- One of two upright sides in a screw feeder. It holds one end of the shaft on which the lifting blades swing, and one side of the hopper.
- Datum: the shaft's axis, on the hopper's outer side face.
- Base plate: top 105 mm below the axis, 10 mm thick. It has 4.5 mm holes 44 mm ahead of and 60 mm behind the axis, 4 mm outboard.
- Shaft bush: 12 mm outside, with a 2 mm flange outboard. A collar on the shaft begins 10.2 mm outboard.
- Hopper: M4 threads 25 mm behind and 33 mm above the axis, and 62 mm behind and 10 mm above.
- Loads: about 50 N on the bush if a blade jams, and half of a hopper filled with 4 kg of screws.
- The shaft swings 67° to and fro, 30 times a minute. Vibration, dry air.
- 200 a year.

The collar leaves 10.2 mm outboard. The bush's flange takes 2 mm of that, so the plate is 8 mm thick and 0.2 mm is left for running.

6061-T6 plate is milled in two set-ups, and the threads in its foot are drilled in a jig. At these loads stiffness is ample: the foot is 127 mm long, and its two M4 threads are 104 mm apart, ahead of and behind the shaft.

The bush is pressed into a 12 mm bore from outboard, where a chamfer leads it in. The bore goes through the full 8 mm; the chamfer takes 0.4 mm of that, so the bush is held over 7.6 mm.

Two 4.5 mm holes take the hopper's screws from outside. The plate rises 41 mm above the axis to reach the upper one. Its front edge slants, and a window 52 × 62 mm with 10 mm corners takes out metal below the shaft that carries little.

The part in FreeCAD (millimetres):

```python
"""Plain cheek.

The brief's datum lies at (76, 270, 105) here; x points outboard, y to the rear and z up, and z = 0 is the top of the base plate.
"""

from math import radians, tan

import FreeCAD as App
import Part
from FreeCAD import Vector

RIGHT, LEFT, UP = Vector(1, 0, 0), Vector(-1, 0, 0), Vector(0, 0, 1)
PITCH = {3: 0.5, 4: 0.7, 5: 0.8, 6: 1, 8: 1.25}
CLEARANCE = {3: 3.4, 4: 4.5, 5: 5.5, 6: 6.6, 8: 9}

FEEDER_BASE_T = 10
PIVOT_Y = 270
PIVOT_Z = 105
HOPPER_X = 76
FEEDER_CHEEK_T = 8
SCREW_M = 4
CHEEK_SCREW_L = 20
CHEEK_SCREWS = [Vector(HOPPER_X + FEEDER_CHEEK_T / 2, y, 0) for y in (226, 330)]
HOPPER_SCREWS = [Vector(HOPPER_X, 295, 138), Vector(HOPPER_X, 332, 115)]


def holes(shape, d, spots, way, depth):
    for p in spots:
        shape = shape.cut(Part.makeCylinder(d / 2, depth, p, way))
    return shape


def prism(points, span):
    """A polygon in (y, z), extruded along x; a third number rounds that corner."""
    corners = [Vector(span[0], p[0], p[1]) for p in points]
    wire = Part.makePolygon(corners + corners[:1])
    solid = Part.Face(wire).extrude(Vector(span[1] - span[0], 0, 0))
    for u, v, radius in (p for p in points if len(p) == 3):
        middle = Vector(sum(span) / 2, u, v)
        edges = [e for e in solid.Edges if e.CenterOfMass.distanceToPoint(middle) < 1e-4]
        solid = solid.makeFillet(radius, edges)
    return solid


def slab(ys, zs, span, radius):
    points = [(ys[0], zs[0], radius), (ys[1], zs[0], radius), (ys[1], zs[1], radius), (ys[0], zs[1], radius)]
    return prism(points, span)


def blind(shape, d, spots, way, depth):
    """Holes that end in the drill's point."""
    shape = holes(shape, d, spots, way, depth)
    for p in spots:
        shape = shape.cut(Part.makeCone(d / 2, 0, d / 2 * tan(radians(31)), p + way * depth, way))
    return shape


def tapped(shape, m, spots, way, depth):
    """Blind tapped holes, with the tap drill's run-on."""
    shape = holes(shape, m, spots, way, depth)
    return blind(shape, m - PITCH[m], spots, way, depth + 2 * PITCH[m])


def seat(shape, d, at, way, depth, lead=0.4):
    """A bore with a lead-in chamfer."""
    shape = holes(shape, d, [at], way, depth)
    return shape.cut(Part.makeCone(d / 2 + lead, d / 2, lead, at, way))


xs = (HOPPER_X, HOPPER_X + FEEDER_CHEEK_T)
part = prism([(215, 0), (342, 0), (342, 146, 6), (270, 146, 6), (215, 70, 6)], xs)
part = part.cut(slab((272, 324), (22, 84), xs, 10))
part = seat(part, 12, Vector(xs[1], PIVOT_Y, PIVOT_Z), LEFT, FEEDER_CHEEK_T)  # flanged bush
part = holes(part, CLEARANCE[SCREW_M], HOPPER_SCREWS, RIGHT, FEEDER_CHEEK_T)

# Full thread: one and a half pitches past the tips.
thread = round(CHEEK_SCREW_L - FEEDER_BASE_T + 1.5 * PITCH[SCREW_M] + 0.25, 1)
part = tapped(part, SCREW_M, CHEEK_SCREWS, UP, thread)

result = part.removeSplitter()
Part.show(result)
```
